At the top and bottom of an upright slide unit, one of these parts closes the end and is the only support for the front cover, because the moving carriage passes between cover and bed along both sides. The bed is 96 mm wide and has M4 threads, 10 mm deep, in its end faces at ±39.5 mm from the centre line and 6 mm forward of its back. The cover is a 3 mm sheet whose back lies 33 mm forward, held by countersunk M3 screws at ±16.5 mm on a line 4 mm beyond the bed's end; it may be knocked by hand, and 600 parts are needed a year.

The cover's screws enter the plate's front edge, and that sets its thickness. At 8 mm, an M3 thread on the middle line has 2.75 mm of metal on each side of its 2.5 mm drill. A sheet-metal end would need a bent flange and nuts for the same job.

The plate is 6061-T6, milled to 96 x 33 mm, so it matches the bed's width and brings the cover to its level. The front corners are rounded to 3 mm.

Two M4 screws hold it to the bed. Their heads sink 4.2 mm and lie below the outer face, with 3.8 mm of plate left under them. An M4 x 12 then enters the bed by 8.2 mm.

The edge threads are 8 mm deep, enough for M3 x 10 screws through the 3 mm cover. The hole pattern is symmetrical, so the same plate fits top and bottom.

The part in FreeCAD (millimetres):

```python
"""Z end plate: x = 0 is the face on the bed's end and x points away from the bed; z = 0 is the bed's back and z points forward, not up."""

import math
import FreeCAD as App
import Part
from FreeCAD import Vector

PITCH = {2: 0.4, 3: 0.5, 4: 0.7, 5: 0.8, 6: 1, 8: 1.25, 10: 1.5}
CLEAR = {3: 3.4, 4: 4.5, 5: 5.5, 6: 6.6, 10: 11}
HEAD_ROOM = {3: 6, 4: 7.5, 5: 9.5, 6: 11}
DOWN = Vector(0, 0, -1)
LEFT = Vector(-1, 0, 0)
BOTH = (-1, 1)
COVER_W = 33
Z_W = 96
Z_END_T = 8
Z_END_SCREW = (39.5, 6)
Z_COVER_SCREWS = 33


def tapped(at, along, m, depth):
    pitch = PITCH[m]
    r = round(m - pitch, 1) / 2
    drilled = depth + 2.5 * pitch
    return [
        Part.makeCylinder(m / 2, depth, at, along),
        Part.makeCylinder(r, drilled, at, along),
        Part.makeCone(r, 0, r / math.tan(math.radians(59)), at + along * drilled, along),
    ]


def counterbored(at, along, m, depth, sunk):
    return [
        Part.makeCylinder(HEAD_ROOM[m] / 2, sunk, at, along),
        Part.makeCylinder(CLEAR[m] / 2, depth, at, along),
    ]


def corners(shape, z):
    """The edges along x at height z."""
    return [e for e in shape.Edges
            if abs(e.BoundBox.XLength - Z_END_T) < 0.01 and abs(e.CenterOfMass.z - z) < 0.01]


p = Part.makeBox(Z_END_T, Z_W, COVER_W, Vector(0, -Z_W / 2, 0))
p = p.makeFillet(0.5, corners(p, 0))
p = p.makeFillet(3, corners(p, COVER_W))

cutters = []
for s in BOTH:
    cutters += counterbored(Vector(Z_END_T, s * Z_END_SCREW[0], Z_END_SCREW[1]), LEFT, 4, Z_END_T, 4.2)
    cutters += tapped(Vector(Z_END_T / 2, s * Z_COVER_SCREWS / 2, COVER_W), DOWN, 3, 8)
for cutter in cutters:
    p = p.cut(cutter)

result = p
Part.show(result)
```
